- Steadies the tube of a small electric actuator that works an engine control cable inside a boat's console. The actuator hangs from a pin above; its thrust goes into that pin.
- Tube: 33 mm diameter, upright, its axis 42 mm from a flat aluminium wall 3 mm thick.
- The wall has two 5.5 mm holes on a level line, 24 mm each side of the axis, reached from behind.
- A second actuator stands alongside, 80 mm from axis to axis, with the same support.
- Side load: 50 N, from 0.94 kg at 5 g in a seaway.
- Humid, salty air.
- 20 a year.

All this part does is hold a tube in line, so a closed block with one good bore serves. I mill it from 6061 and leave it bare.

The bore is 33.3 mm: the tube slides in endwise and stays free along its axis, so the pin alone takes the thrust. The block is 16 mm thick, which guides the tube without a long bore, and 64 mm wide, which leaves 16 mm to its neighbour. Over the tube remain 7.5 mm of metal, with 12 mm radii on the outer corners.

It stands on the wall by its full foot, 64 × 16 mm. Two M5 threads, 12 mm deep, enter from that face; M5 × 12 screws through the 3 mm wall use 9 mm of them. Even with their drill points, the holes end more than 9 mm below the level of the bore.

CAD program (CadQuery, mm):

```python
"""Actuator saddle."""

import math
import cadquery as cq

PITCH = {3: 0.5, 4: 0.7, 5: 0.8, 6: 1, 8: 1.25, 10: 1.5, 12: 1.75}


def tan(degrees):
    return math.tan(math.radians(degrees))


def pair(wide, y=0):
    return [(wide / 2, y), (-wide / 2, y)]


ACTUATOR_OUT = 42
ACTUATOR_TUBE = 33
BLOCK_T = 16
BLOCK_WIDE = 64
BLOCK_SCREWS = pair(48)
SADDLE_BORE = ACTUATOR_TUBE + 0.3
BLOCK_TAP = 12


def turned(profile):
    """A body of revolution about z from (radius, z) corners."""
    return cq.Workplane("XZ").polyline(profile).close().revolve(360, (0, 0), (0, 1))


def tapped_hole(d, deep, pitch=0):
    """A blind thread along z, with the drilled hole and its point beyond."""
    pitch = pitch or PITCH[d]
    core, end = round(d - pitch, 1) / 2, deep + 3 * pitch
    return turned([(0, 0), (d / 2, 0), (d / 2, deep), (core, deep), (core, end), (0, end + core / tan(59))])


bore = SADDLE_BORE

high = ACTUATOR_OUT + bore / 2 + 7.5
body = (
    cq.Workplane("XY")
    .box(BLOCK_WIDE, high, BLOCK_T, centered=(True, False, False))
    .edges("|Z and >Y")
    .fillet(12)
    .cut(cq.Workplane("XY").center(0, ACTUATOR_OUT).circle(bore / 2).extrude(BLOCK_T))
)

screw = tapped_hole(5, BLOCK_TAP).rotate((0, 0, 0), (1, 0, 0), -90)
for x, _ in BLOCK_SCREWS:
    body = body.cut(screw.translate((x, 0, BLOCK_T / 2)))

result = body
```
